A 16 litre spray tank of moulded HDPE has a plain stub where its filler should be. It needs a threaded mouth that takes a screw cap.

- Stub: 106 mm outside, closed by a flat 3 mm wall with a 90 mm hole. This wall's outer face is the datum.
- Mouth: 22 mm above the datum.
- Cap: M106 x 3 thread. When shut, its rim is 4.7 mm above the datum and its thread reaches from there to 16.7 mm.
- The cap's gasket presses on the mouth between 90 and 102 mm diameter.
- The joint to the tank must be permanent and tight against farm chemicals, without a separate seal.
- Leave an opening of at least 75 mm for filling and cleaning.
- 200 a year.

To join the tank for good without a seal, the ring has to be of the same HDPE, spin-welded on. I turn it from thick-walled tube: at 200 a year a threaded mould isn't worth its price, and turning gives a clean thread and a flat sealing face.

A spigot 89.9 mm across and 3 mm long centres the ring in the tank's hole, and the shoulder around it is the weld face, 8 mm wide. The lowest 4 mm keep the full 106 mm diameter. Above them a groove 5 mm wide and 2 mm deep lets the thread tool run out. The thread takes the upper 13 mm, and about 7.7 mm of it engage the cap, two and a half turns. A 2 mm chamfer leads the cap on and leaves the mouth flat out to 102 mm. The bore is 83.9 mm.

The part in build123d (millimetres):

```python
"""Tank neck."""

from build123d import *

TANK_WALL = 3
TANK_NECK_D = 106
NECK_RING_L = 22
NECK_THREAD_L = 13
NECK_FOOT = 4


def turned(profile, axis=Axis.Z):
    """A solid of revolution from (radius, position) corners."""
    return Solid.revolve(Face(Wire.make_polygon([(r, 0, s) if axis == Axis.Z else (s, r, 0) for r, s in profile])), 360, axis)


TANK_OPENING = TANK_NECK_D - 16


def neck_profile(neck, opening):
    """Outside and bore of a threaded ring, from its mouth at z = 0 down to the spigot in the tank's opening."""
    r, spigot, end = neck / 2, opening / 2 - 0.05, -NECK_RING_L - TANK_WALL
    return [(r - 2, 0), (r, -2), (r, -NECK_RING_L), (spigot, -NECK_RING_L), (spigot, end)], [(spigot - 2.5, 0), (spigot - 3, -0.5), (spigot - 3, end)]


neck = TANK_NECK_D
opening = TANK_OPENING

outside, inside = neck_profile(neck, opening)
with BuildPart() as ring:
    add(turned(outside + inside[::-1]))
    add(turned([(neck / 2 - 2, NECK_FOOT - NECK_RING_L), (neck, NECK_FOOT - NECK_RING_L), (neck, -NECK_THREAD_L), (neck / 2 - 2, -NECK_THREAD_L)]), mode=Mode.SUBTRACT)

result = ring.part
```
